Nine cables rise through the turning base joint of a welding robot, and this part keeps them off the gears and the grease off them. It stands still while the joint turns round it at up to 169°/s.

Heights are from the floor of its recess in the fixed base, on the joint's axis. The recess is 68 mm across and 4 mm deep, with a 58 mm cable hole below. A reducer flange with a 61 mm bore closes over it at 4 mm and must seat on the base alone. An O-ring 60 × 1.5 lies in that flange's underside, in a groove 1.15 mm deep that reaches out to 64.2 mm, and has to seal here. From 50 mm up, a gear with a 63 mm bore turns. A lip seal for a 60 mm shaft runs at 113 to 121 mm. Above it, a push-on rubber edge guard for a 60 mm tube needs 3 mm of length.

The cables' sections add up to 920 mm² and may fill 45% of the way. Yearly need: 2,000.

Seal and gear fix the outside at 60 mm. The cables need 920 / 0.45 = 2,040 mm², a 51 mm bore; I make it 54 mm, which leaves a 3 mm wall and a 40% fill.

It is turned from C45 hollow bar, so the seal's track and the collar come out true to each other. The lip rubs at only 2.95 × 0.03 = 0.09 m/s, so the steel isn't hardened. It is blackened against rust.

The foot is a collar 67.86 mm across and 3.95 mm thick. At a full 4 mm, tolerance could lift the reducer flange off the base. The missing 0.05 mm prevents that, provided that the collar's thickness and the recess's depth are each held to ±0.025 mm, and the O-ring, squeezed by (1.5 − 1.15 − 0.05) / 1.5 = 20%, holds the tube down.

The whole piece is 124.5 mm long, which leaves 3.5 mm above the seal for the edge guard. All rims have 0.5 mm chamfers. For the lip that is too little: it leaves a rim of 59 mm, and a seal of this size wants a taper of 15 to 30° down to about 56 mm. Even at 30° that would take 2 / tan 30° = 3.5 mm, the length that the edge guard grips. So the tube must go in with a thin, greased cap over its upper end, tapered to 56 mm and at most 60.6 mm across, to pass the flange's 61 mm bore. It comes off at the top before the edge guard goes on.

CAD program (build123d, mm):

```python
"""Guard tube, upright as in the robot; z = 0 is the underside of the fixed base, 94 mm below the recess's floor."""

import math
from collections import namedtuple
from build123d import *

CENTRE = (0, 0)
LEAD = 0.5  # lead-in chamfer of every seat and spigot


def polar(radius, angle, about=CENTRE):
    return about[0] + radius * math.cos(math.radians(angle)), about[1] + radius * math.sin(math.radians(angle))


def circle_of(count, diameter, start=0, about=CENTRE):
    return [polar(diameter / 2, start + 360 * k / count, about) for k in range(count)]


Reducer = namedtuple("Reducer", "outer flange body back front out out_d bore screw holes out_screw out_holes")
REDUCER_1 = Reducer(222, 18, 182, 24, 38, 46, 150, 72, 10, circle_of(8, 203, 22.5), 10, circle_of(12, 118, 15))
SEAL_1 = (60, 80, 8)
GUARD_BORE, GUARD_COLLAR = 54, (68, 4)
COLLAR_RELIEF = 0.05  # off the collar: reducer 1 seats on the base alone, and its O-ring holds the guard tube down
SEAT_1 = 144
MOTOR_1_SEAT = 222


def outline(*corners):
    """A polygon; a third number rounds that corner."""
    with BuildSketch() as sketch:
        with BuildLine():
            Polyline(*[c[:2] for c in corners], close=True)
        make_face()
        for c in corners:
            if len(c) > 2:
                fillet(sketch.vertices().sort_by_distance((*c[:2], 0))[0], c[2])
    return sketch.sketch


def stepped(*steps, inside=False):
    """One side (radius, z) of a turned piece, from steps (diameter, from, to); every outer corner has its lead-in."""
    points, way = [], 1 if inside else -1
    for k, (d, a, b) in enumerate(steps):
        free = [not 0 <= n < len(steps) or way * (steps[n][0] - d) > 3 * LEAD for n in (k - 1, k + 1)]
        points += [(d / 2 + way * LEAD, a), (d / 2, a + LEAD)] if free[0] else [(d / 2, a)]
        points += [(d / 2, b - LEAD), (d / 2 + way * LEAD, b)] if free[1] else [(d / 2, b)]
    return points


def turn_about_z(outside, inside=()):
    """Revolves a stepped outside and bore into the part that is being built."""
    outer = stepped(*outside)
    inner = stepped(*inside, inside=True) if inside else [(0, outer[0][1]), (0, outer[-1][1])]
    revolve(Plane.XZ * outline(*outer, *inner[::-1]), Axis.Z)


CARRIER_1 = SEAT_1 - REDUCER_1.out
Turned = namedtuple("Turned", "outside inside")  # steps: diameter, from, to
GUARD_TOP = MOTOR_1_SEAT - 3.5
COLLAR_UNDER, COLLAR_TOP = CARRIER_1 - GUARD_COLLAR[1], CARRIER_1 - COLLAR_RELIEF
GUARD_TUBE = Turned([(GUARD_COLLAR[0] - 0.14, COLLAR_UNDER, COLLAR_TOP), (SEAL_1[0], COLLAR_TOP, GUARD_TOP)], [(GUARD_BORE, COLLAR_UNDER, GUARD_TOP)])

with BuildPart() as tube:
    turn_about_z(*GUARD_TUBE)

result = tube.part
```
